On an underwater vehicle, a tilt drive points a camera and a lamp together. This piece joins them to the drive's output.

Datum: x along the tilt axis to port, y up, z forward, with the origin at the middle of the drive's body.

- Output face at x = -32, with two M5 threads at y = ±11, z = 0. Torque 3 N m, 6 N m at peak; travel ±60°.
- The drive's body lies between x = -30 and 33, and between z = -32 and 32. Its lower corners sweep a radius of 40 mm about the tilt axis; upward it goes on to y = 108.
- Camera: round body, 62 mm diameter, axis along z at x = 75, y = -64.
- Lamp: round body, 50 mm diameter, axis along z at x = -75, y = -84, starting at z = -10. A flat 23 mm from its axis runs along its whole length, and looks down and to port at 45°.
- Both must be removable and adjustable along z.
- Room for a 20 mm zinc disc on an M5 screw.
- Sea water; 40 a year.

Everything lies in one plane across the vehicle, so the cradle is a single 20 mm thick profile, milled from 6061-T6 and anodised.

A 12 mm arm goes down from the output face. At 6 N m its two screws, 22 mm apart, carry about 270 N each. From there a 12 mm bridge crosses under the drive. Its upper side is 60 mm below the tilt axis, so it clears the drive's 40 mm lower corners at every angle, and at 60° of tilt it is still 15 mm clear of the body's upright faces.

Camera and lamp sit in split rings with 6 mm walls. A 3 mm slit and one M4 screw in each pair of ears close the ring on the round body. That grips without marking a sealed housing and lets it slide along z when the screw is loosened. The screws go in from opposite outer sides, where a key reaches them. The zinc disc screws under the middle of the bridge. Its thread is kept free of anodising, since the zinc protects only metal that it is in contact with.

The part in build123d (millimetres):

```python
"""Cradle."""

import math
from functools import cache
from build123d import *

AFT = (-1, 0, 0)  # named for a part whose x is forward; on the cradle this way is starboard
STARBOARD = (0, -1, 0)  # likewise; on the cradle this way is down
CLEAR = {2: 2.4, 2.5: 2.9, 3: 3.4, 4: 4.5, 5: 5.5, 6: 6.6, 8: 9}
SLIT = 3
HEAD_HALF = 32
CRADLE_T = 20
CRADLE_ARM = 12
CRADLE_BRIDGE = (-72, -60)
TILT_SCREWS = (-11, 11)
CAMERA_AT = (75, -64)
CAMERA_D = 62
TILT_LAMP_AT = (-75, -84)
LAMP_D = 50


def spots(way, points):
    """A place at each point, its z axis along way."""
    return [Plane(point, z_dir=way).location for point in points]


def outline(corners, soften=fillet):
    """A sketch through corners (x, y); a third number rounds or chamfers that corner."""
    with BuildSketch() as sketch:
        Polygon(*[corner[:2] for corner in corners], align=None)
        for x, y, *size in corners:
            if size:
                soften(sketch.vertices().sort_by_distance((x, y, 0))[0], size[0])
    return sketch.sketch


def holes(places, d, depth, mouth=0):
    """Holes that go in at each place, chamfered at 90 degrees out to mouth."""
    with Locations(*places):
        Cylinder(d / 2, depth, align=(Align.CENTER, Align.CENTER, Align.MAX), mode=Mode.SUBTRACT)
        if mouth:
            Cone(d / 2, mouth / 2, (mouth - d) / 2, align=(Align.CENTER, Align.CENTER, Align.MAX), mode=Mode.SUBTRACT)


CRADLE_CLAMPS = [(*CAMERA_AT, CAMERA_D), (*TILT_LAMP_AT, LAMP_D)]


@cache
def make_cradle():
    """Hangs on the tilt axis, which is its x axis, and clamps the camera and a lamp."""
    arm, (low, high) = (-HEAD_HALF - CRADLE_ARM, -HEAD_HALF), CRADLE_BRIDGE
    with BuildPart() as part:
        with BuildSketch() as sketch:
            add(outline([(arm[0], 19, 3), (arm[0], -59, 5), (TILT_LAMP_AT[0], -59), (TILT_LAMP_AT[0], low), (CAMERA_AT[0], low), (CAMERA_AT[0], high), (arm[1], high, 10), (arm[1], 19, 3)]))
            for x, y, d in CRADLE_CLAMPS:
                with Locations((x, y)):
                    Circle(d / 2 + 6)
                    add(outline([(-9, 0), (-9, -d / 2 - 19, 3), (9, -d / 2 - 19, 3), (9, 0)]))
            fillet([v for v in sketch.vertices() for x, y, d in CRADLE_CLAMPS if abs(math.hypot(v.X - x, v.Y - y) - d / 2 - 6) < 0.01 and abs(v.Y - y) > 0.1], 4.5)
            for x, y, d in CRADLE_CLAMPS:
                with Locations((x, y)):
                    Circle(d / 2 + 0.025, mode=Mode.SUBTRACT)
                with Locations((x, y - d / 2 - 9)):
                    Rectangle(SLIT, 24, mode=Mode.SUBTRACT)
        extrude(amount=CRADLE_T / 2, both=True)
        holes(spots(AFT, [(arm[0], y, 0) for y in TILT_SCREWS]), CLEAR[5], CRADLE_ARM)
        holes(spots(STARBOARD, [(0, low, 0)]), 5, high - low)
        for (x, y, d), s in zip(CRADLE_CLAMPS, (1, -1)):
            clamp = spots((s, 0, 0), [(x + 9 * s, y - d / 2 - 13.5, 0)])
            holes(clamp, 4, 18)
            holes(clamp, CLEAR[4], 9)
    return part.part


result = make_cradle()
```
